Each folding arm of a toy quadcopter turns on a 9 mm journal in a plate with a 9.2 mm bore. Your part keeps the journal in the plate, turns with it and gives the arm a firm hold at both ends of its swing.

Datum: journal's axis and top face, which stands 0.1 mm above the plate. In that face are 1.22 mm pilots for 1.7 mm screws (heads 3.2 x 1.4) at (0, ±2.6), a 2 mm hole, 3.3 deep, at (−2, 0), and three motor wires coming up through a 2.2 mm hole at (2.7, 0). The wires are in place before your part goes on.

A fixed finger, z 0 to 2.8, presses toward the axis with 6.7 N. Its nose has a radius of 1.5 and its centre rests 7.7 mm from the axis, 58.5° to one side of −x with the arm open, and 57.5° or 59.5° to the other side when folded. The rotor twists the arm with up to 10 N mm. Folding must take less than 170 N mm. We need 400,000 a year, for left and right arms alike.

The finger rubs on this piece at every fold, so I choose acetal, which slides well on other plastics. It is moulded, parted on its underside so that no seam crosses the finger's track, and gated away from the cam.

The plate is 1 mm thick and 10.8 mm across, so it overlaps the bore's edge by 0.8 mm, except at the wires' slot. The cam is a raised arc out to radius 7 and 2.6 mm high, with a ramp at each end. At a stop the finger bears on a ramp set at 40°, which gives 6.7 × tan 40° × 7.7 = 43 N mm. That is four times the rotor's twist, and well under the folding limit even with friction added. Between the stops the finger rides on the land.

The ramps span 117°, midway between the two swings, and the cam is symmetrical about −x, so one disc serves every arm. A slot open at the rim slips over the wires. A 1.8 mm key in the 2 mm hole keeps the disc from going on the wrong way round.

The part in FreeCAD (millimetres):

```python
"""Hinge disc."""

import math
import FreeCAD as App
import Part
from FreeCAD import Vector

PLAY = 0.2  # between the key and its hole, on the diameter
CLEAR = 2.0
JOURNAL_HOLES_R, WIRE_HOLE_R, WIRE_HOLE_D = 2.6, 2.7, 2.2
DISC_R, DISC_T, DISC_KEY_R, DISC_KEY_D = 5.4, 1, 2, 2
CAM_R, CAM_H, CAM_SPAN, CAM_RAMP, CAM_CREST_R = 7, 2.6, 117, 40, 1  # a land on the disc, with a ramp at each end of the arm's swing
DETENT_AT, DETENT_R = 7.7, 1.5  # from the pivot; the finger's nose bears on a ramp, and so presses the arm against its stop


def polar(radius, degrees):
    return Vector(radius * math.cos(math.radians(degrees)), radius * math.sin(math.radians(degrees)), 0)


def pin(place, z0, z1, d):
    return Part.makeCylinder(d / 2, abs(z1 - z0), Vector(*place, min(z0, z1)))


def make_cam():
    """The disc's cam, about -x. Each ramp touches the finger's nose when the arm is at a stop."""
    turn = 180 - CAM_SPAN / 2
    touch = polar(DETENT_AT, turn) + polar(DETENT_R, turn + 180 - CAM_RAMP)
    along = polar(1, turn + 90 - CAM_RAMP)
    ramp = [touch - along * 3, touch + along * 3]
    points = ramp + [Vector(-2 * CAM_R, ramp[1].y, 0), Vector(-2 * CAM_R, -ramp[1].y, 0)]
    points += [Vector(p.x, -p.y, 0) for p in reversed(ramp)]
    cam = Part.Face(Part.makePolygon(points + points[:1])).extrude(Vector(0, 0, CAM_H))
    cam = cam.common(Part.makeCylinder(CAM_R, CAM_H))
    crests = [
        e for e in cam.Edges
        if abs(e.CenterOfMass.z - CAM_H / 2) < 0.01
        and abs(math.hypot(e.CenterOfMass.x, e.CenterOfMass.y) - CAM_R) < 0.01
    ]
    cam = cam.makeFillet(CAM_CREST_R, crests)
    return cam.cut(Part.makeCylinder(DISC_R - 0.1, CAM_H))


def make_hinge_disc():
    """Keeps an arm's journal in its plate, and carries the detent's cam."""
    disc = Part.makeCylinder(DISC_R, DISC_T)
    for y in (JOURNAL_HOLES_R, -JOURNAL_HOLES_R):
        disc = disc.cut(pin((0, y), 0, DISC_T, CLEAR))
    # the wire's slot is open at the rim
    disc = disc.cut(pin((WIRE_HOLE_R, 0), 0, DISC_T, WIRE_HOLE_D))
    disc = disc.cut(Part.makeBox(4, WIRE_HOLE_D, DISC_T, Vector(WIRE_HOLE_R, -WIRE_HOLE_D / 2, 0)))
    key = pin((-DISC_KEY_R, 0), -1.2, 0, DISC_KEY_D - PLAY)
    return disc.multiFuse([make_cam(), key]).removeSplitter()


result = make_hinge_disc()
Part.show(result)
```
